- Sits on the shaft of an electric motor and drives a mountainboard's wheel gear at 5:1.
- Datum: z along the shaft; the motor's face is at z = −9 and its shaft ends at z = 23.
- Shaft: 8 mm, with a 3 mm key that stands 1.2 mm proud. No bearing beyond the motor.
- Mating gear: 70 teeth, module 1.5, 20°, profile shift −0.4; face from z = 14 to 26; centres 63 mm.
- Adapter: bore of 16.4 mm from z = −2 to 2, through which grease should not escape.
- The pinion is fitted to the motor first and enters the case through a 27 mm opening.
- Lid: its floor is at z = 27.
- 3 N m, up to 8,400 rpm, both directions, with shocks. Runs in grease. 400 a year.

The ratio asks for 14 teeth. Unshifted, so few would be undercut; a shift of +0.4 cures that and balances the mating gear's −0.4, so the centres stay at 63 mm. The tip diameter is 25.2 mm, which passes the 27 mm opening. The teeth run from z = 12.7 to 26.5 and overlap the mating face at both ends.

Torque goes through the key. Between keyway and tooth root 3.6 mm of steel remain. Two M4 set screws, one on the key and one on the shaft, hold the pinion along the shaft. They sit in a hub of 18 mm, just under the 18.45 mm root diameter, so the hob runs out over it. A 16 mm neck fills the adapter's bore with 0.2 mm of gap all round, to hold back grease.

The small gear's teeth meet five times as often as the large one's. 16MnCr5 is therefore turned, broached and hobbed, then case-hardened for a hard skin on a tough core, and the bore is ground.

The model, in FreeCAD:

```python
"""Pinion."""

import FreeCAD as App
import Part
from FreeCAD import Vector
from math import acos, cos, degrees, pi, radians, sin, tan

LEAD_IN = 0.4
MODULE = 1.5
PINION_TEETH = 14
PRESSURE_ANGLE = 20
SHIFT, BACKLASH = 0.4, 0.08  # plus on the pinion, minus on the wheel; backlash of each, which leaves the pair 0.22 of radial room
SHAFT_D, KEYWAY_W, KEYWAY_DEPTH = 8, 3.02, 1.4
PINION_Z, PINION_FACE_Z, PINION_TOP = 2.5, 12.7, 26.5
PINION_HUB_D, PINION_SCREW_Z = 18, 7.5
NECK_D = 16
NECK_Z = -2


def polar(r, angle):
    return Vector(r * cos(radians(angle)), r * sin(radians(angle)), 0)


PINION_SCREWS = (0, 90)  # angle: on the key, on the shaft


def tip_radius(teeth, shift):
    return MODULE * (teeth / 2 + 1 + shift)


def gear_outline(teeth, shift):
    """Involute teeth with round roots; one tooth points along x."""
    alpha, pitch = radians(PRESSURE_ANGLE), MODULE * teeth / 2
    base, tip, root = pitch * cos(alpha), tip_radius(teeth, shift), pitch - MODULE * (1.25 - shift)
    involute = lambda a: tan(a) - a
    half = (MODULE * (pi / 2 + 2 * shift * tan(alpha)) - BACKLASH) / (2 * pitch) + involute(alpha)
    start = max(base, root + 0.25 * MODULE)
    flank = [(r, degrees(half - involute(acos(min(base / r, 1))))) for r in (start + (tip - start) * k / 4 for k in range(5))]
    step = 360 / teeth
    edges = []
    for k in range(teeth):
        middle = k * step
        right, left = Part.BSplineCurve(), Part.BSplineCurve()
        right.interpolate([polar(r, middle - a) for r, a in flank])
        left.interpolate([polar(r, middle + a) for r, a in reversed(flank)])
        tip_arc = Part.Arc(polar(tip, middle - flank[-1][1]), polar(tip, middle), polar(tip, middle + flank[-1][1]))
        root_arc = Part.Arc(polar(start, middle + flank[0][1]), polar(root, middle + step / 2), polar(start, middle + step - flank[0][1]))
        edges += [curve.toShape() for curve in (right, tip_arc, left, root_arc)]
    return Part.Face(Part.Wire(edges))


def pinion_hub():
    neck, hub = NECK_D / 2, PINION_HUB_D / 2
    lead_in = Part.makeCone(neck - LEAD_IN, neck, LEAD_IN, Vector(0, 0, NECK_Z))
    neck_body = Part.makeCylinder(neck, PINION_Z - NECK_Z - LEAD_IN, Vector(0, 0, NECK_Z + LEAD_IN))
    hub_body = Part.makeCylinder(hub, PINION_FACE_Z - PINION_Z, Vector(0, 0, PINION_Z))
    return lead_in.multiFuse([neck_body, hub_body]).removeSplitter()


gear = gear_outline(PINION_TEETH, SHIFT).extrude(Vector(0, 0, PINION_TOP - PINION_FACE_Z))
gear.translate(Vector(0, 0, PINION_FACE_Z))
pinion = pinion_hub().fuse(gear).removeSplitter()

# shaft bore with its lead-in
pinion = pinion.cut(Part.makeCylinder(SHAFT_D / 2, PINION_TOP - NECK_Z, Vector(0, 0, NECK_Z)))
pinion = pinion.cut(Part.makeCone(SHAFT_D / 2 + LEAD_IN, SHAFT_D / 2, LEAD_IN, Vector(0, 0, NECK_Z)))

# keyway
pinion = pinion.cut(Part.makeBox(SHAFT_D / 2 + KEYWAY_DEPTH, KEYWAY_W, PINION_TOP - NECK_Z, Vector(0, -KEYWAY_W / 2, NECK_Z)))

# set screws
for angle in PINION_SCREWS:
    pinion = pinion.cut(Part.makeCylinder(4 / 2, PINION_HUB_D, Vector(0, 0, PINION_SCREW_Z), polar(1, angle)))

result = pinion.removeSplitter()
Part.show(result)
```
